A bright accent panel on the tail of a silver toy quadcopter. It lies on a flat deck and surrounds a dark inset. Datum: a point on the deck's centre line, tail +x, deck face z 0, mm.

- Deck outline, half: corners (−19.5, 12.3) under the spine, (−4.9, 19.7), (15.6, 16.4), tail end (16.9, 0), less 0.16 for draft.
- A raised spine runs down the middle, from half width 15.4 at x −26.7 to 8.8 at x 8.4, where it ends, likewise less 0.16 for draft.
- Inset outline, half: (−8.4, 11.5), (−0.4, 15.5), (12.5, 13.4), (13.1, 0).
- Deck: 1.0 thick, 1.4 holes at (−8.5, ±14.8), (9, ±15.1), (14.2, 0).
- Air slots in the deck, 0.8 wide, open at the tail: y ±7.1, ±8.95, ±10.8, from x 14.5, 13.8, 14.3. Keep them open.
- It must not come off in a child's hands.
- 200,000 a year.

Making the accent a piece of its own lets it be sprayed by itself, with no masking against the silver. It is a flat ABS moulding, 1.0 mm thick, which draws straight up.

The outline stays 0.1 mm inside the deck's edge, so the panel never overhangs where a fingernail could lift it. Its upper edge is rounded to 0.5 mm. It keeps about 0.15 mm from the spine, room for paint on both faces. Six slots repeat those of the deck.

Five pegs of 1.2 mm pass through the deck and are staked into heads 2.0 mm across and 0.6 thick. The 1.4 mm holes take up the error between peg and hole patterns. Heads can't be undone by hand, and they leave no screw or glue in view.

The model, in CadQuery:

```python
"""Rear trim."""

import math
import cadquery as cq

SEAM = 12.7  # height in the craft from which the walls' draft is counted
WALL = 1.0
SHELL_DRAFT = 1.5
NOSE_X = -40.3
FRONT = [(NOSE_X, 12.4, 5), (-32.6, 18.4, 5), (-10.1, 17.3, 0.5), (-8.7, 15.4, 0.5)]
WAIST, HIP = (1, 13.55, 0.5), (13.1, 19.7, 0.6)
SPINE = [*FRONT, (26.4, 8.8, 3.6)]
TAIL = [(-1.5, 12.3, 0), HIP, (33.6, 16.4, 3.8), (34.9, 0, 120)]
DECK_X = 18
DECK_Z = 18.9
INSET = [(9.6, 11.5, 0), (17.6, 15.5, 0.5), (30.5, 13.4, 2.8), (31.1, 0, 130)]
PANEL_T, PANEL_GAP, TRIM_EDGE = 1.0, 0.1, 0.5
VENT_W = 0.8
VENTS = [(32.5, 7.1), (31.8, 8.95), (32.3, 10.8)]
TRIM_PEGS = [(9.5, 14.8), (9.5, -14.8), (27, 15.1), (27, -15.1), (32.2, 0)]
PEG_D = 1.2
PEG_HEAD_D = 2.0
PEG_HEAD_T = 0.6


def tan(degrees):
    return math.tan(math.radians(degrees))


def plan(half, inset=0.0):
    """The face inside a half outline and its mirror image, moved in by inset."""
    corners = [(x, -y, r) for x, y, r in half if y] + half[::-1]
    points, spots = [cq.Vector(x, y) for x, y, _ in corners], []
    for k, (_, _, r) in enumerate(corners):
        a = (points[k] - points[k - 1]).normalized()
        b = (points[(k + 1) % len(points)] - points[k]).normalized()
        along = a + b
        inward = cq.Vector(-along.y, along.x) * (1 / (1 + a.dot(b)))
        spots.append((points[k] + inward * inset, r and max(r - math.copysign(1, a.cross(b).z) * inset, min(r, 0.6))))
    face = cq.Face.makeFromWires(cq.Wire.makePolygon([p for p, _ in spots], close=True))
    for p, r in spots:
        if r:
            corner = min(face.Vertices(), key=lambda v: (v.Center() - p).Length)
            face = face.fillet2D(r, [corner])
    return face


def vents(origin):
    return (
        cq.Workplane("XY")
        .pushPoints([(x - origin + 3, s * y) for x, y in VENTS for s in (-1, 1)])
        .slot2D(6, VENT_W)
        .extrude(PANEL_T)
    )


def deck_plate(half, inset):
    """A panel-thick plate in the frame of the deck, at the size that the drafted walls have there."""
    face = plan(half, inset + (DECK_Z - SEAM) * tan(SHELL_DRAFT)).moved(cq.Location(cq.Vector(-DECK_X, 0, 0)))
    return cq.Workplane("XY").add(face).extrude(PANEL_T)


def pegs(spots, staked):
    """Pegs through the deck, staked flat or as moulded (the same volume)."""
    points = [(x - DECK_X, y) for x, y in spots]
    length = WALL + (0 if staked else PEG_HEAD_T * (PEG_HEAD_D / PEG_D) ** 2)
    part = cq.Workplane("XY").pushPoints(points).circle(PEG_D / 2).extrude(-length)
    if staked:
        heads = (
            cq.Workplane("XY", origin=(0, 0, -WALL))
            .pushPoints(points)
            .circle(PEG_HEAD_D / 2)
            .extrude(-PEG_HEAD_T)
        )
        part = part.union(heads)
    return part


staked = True

front = (
    cq.Workplane("XY")
    .center(WAIST[0] + 1.2 - DECK_X - 5, 0)
    .rect(10, 40)
    .extrude(PANEL_T)
)

trim = (
    deck_plate(TAIL, 0.1)
    .faces(">Z")
    .edges()
    .fillet(TRIM_EDGE)
    .cut(deck_plate(SPINE, -PANEL_GAP - 0.05))
    .cut(deck_plate(INSET, -PANEL_GAP - 0.15))
    .cut(front)
    .cut(vents(DECK_X))
    .union(pegs(TRIM_PEGS, staked))
)

result = trim
```
